Needed: the outer skin of a robot's sensor mast, 400 a year, for rain and sun, painted white. It carries only itself and what is glued to it: the two side lamps with their bezels, and the speaker grille. Heights are above ground, x is rearward from the mast's axis, in mm.

It runs from the roof at 642 to just under the lidar's window at 1,037. The outside is 116 across. The lidar, 98 across, wears a soft foam strip that should be squeezed to 6.

Through the skin pass:
- front and rear, a recessed pocket reaching |y| 47.5 and from 661.5 to 958.5, corners 25.5; its outer frame overlaps to |y| 50, 659 and 961, and can hold the skin
- at each side, a lamp lens 11 wide, from 716 to 901
- in front, a speaker grille 70 x 13, centred at 992
- at the rear, a bridge with the plate under it, from 994 upward, |y| to 25, x 52 to 65.

Head and bridge are already fitted when the skin goes on from below.

Foam squeezed to 6 mm round a 98 mm lidar asks for a 110 mm bore, so the wall is 3 mm. That is a plain tube: ABS, sawn to 392 mm, with the openings milled. It has no seam to open or to show through the paint.

The pocket openings are 0.2 mm larger than the pockets all round. The pockets' frames overlap their edges by 2.3 mm and hold the sleeve, so it needs no screws. Between the openings only two side strips remain, each with a lamp slot. The tube is therefore weak until the pockets are in, and must be handled with care.

The rear notch for the bridge is 54 mm wide and open at the top, since the sleeve comes up from below past a bridge that is already there. The slots for lamps and grille have 0.1 mm of play all round.

The top ends at 1,034, 3 mm under the lidar's window, with a 2 mm chamfer outside.

CAD program (CadQuery, mm):

```python
"""Mast sleeve."""

import cadquery as cq

TOP_Z = 642
MAST_D = 116
SLEEVE_Z = (TOP_Z, 1034)
SLEEVE_WALL, SLEEVE_CHAMFER, SLEEVE_PLAY = 3, 2, 0.2
POCKET_MOUTH = (46, 663, 957, 24)
POCKET_WALL = 2.5
STRIP_W = 11
STRIP_Z = (716, 901)
GRILLE_Z = 992
GRILLE = (35, 6.5, 1.3)
CORE_TOP_Z = 994
BRIDGE_Y = (25, 19)


def strip_outline(grow=0):
    foot, top = STRIP_Z
    return cq.Workplane("XZ", origin=(0, 0, (foot + top) / 2)).slot2D(
        top - foot + 2 * grow, STRIP_W + 2 * grow, 90
    )


def pocket_outline(size, grow=0):
    half, foot, top, r = size
    sketch = cq.Sketch().rect(2 * (half + grow), top - foot + 2 * grow).vertices().fillet(r + grow)
    return cq.Workplane("YZ", origin=(0, 0, (foot + top) / 2)).placeSketch(sketch)


def grille_outline(grow=0):
    wide, high, _ = GRILLE
    return cq.Workplane("YZ", origin=(0, 0, GRILLE_Z)).slot2D(2 * (wide + grow), 2 * (high + grow))


def pocket_window():
    return pocket_outline(POCKET_MOUTH, 0.6 * POCKET_WALL + SLEEVE_PLAY)


def bridge_notch():
    foot, top = CORE_TOP_Z - 8, SLEEVE_Z[1] + 8
    sketch = cq.Sketch().rect(2 * (BRIDGE_Y[0] + 2), top - foot).vertices().fillet(6)
    return cq.Workplane("YZ", origin=(0, 0, (foot + top) / 2)).placeSketch(sketch)


def make_mast_sleeve():
    """A seamless tube; the frames of its two pockets hold it."""
    (foot, top), bore = SLEEVE_Z, MAST_D - 2 * SLEEVE_WALL
    return (
        cq.Workplane("XY", origin=(0, 0, foot))
        .circle(MAST_D / 2)
        .circle(bore / 2)
        .extrude(top - foot)
        .faces(">Z")
        .edges(cq.selectors.RadiusNthSelector(-1))
        .chamfer(SLEEVE_CHAMFER)
        .cut(pocket_window().extrude(MAST_D, both=True))
        .cut(strip_outline(0.1).extrude(MAST_D, both=True))
        .cut(grille_outline(0.1).extrude(-MAST_D))
        .cut(bridge_notch().extrude(MAST_D))
    )


result = make_mast_sleeve()
```
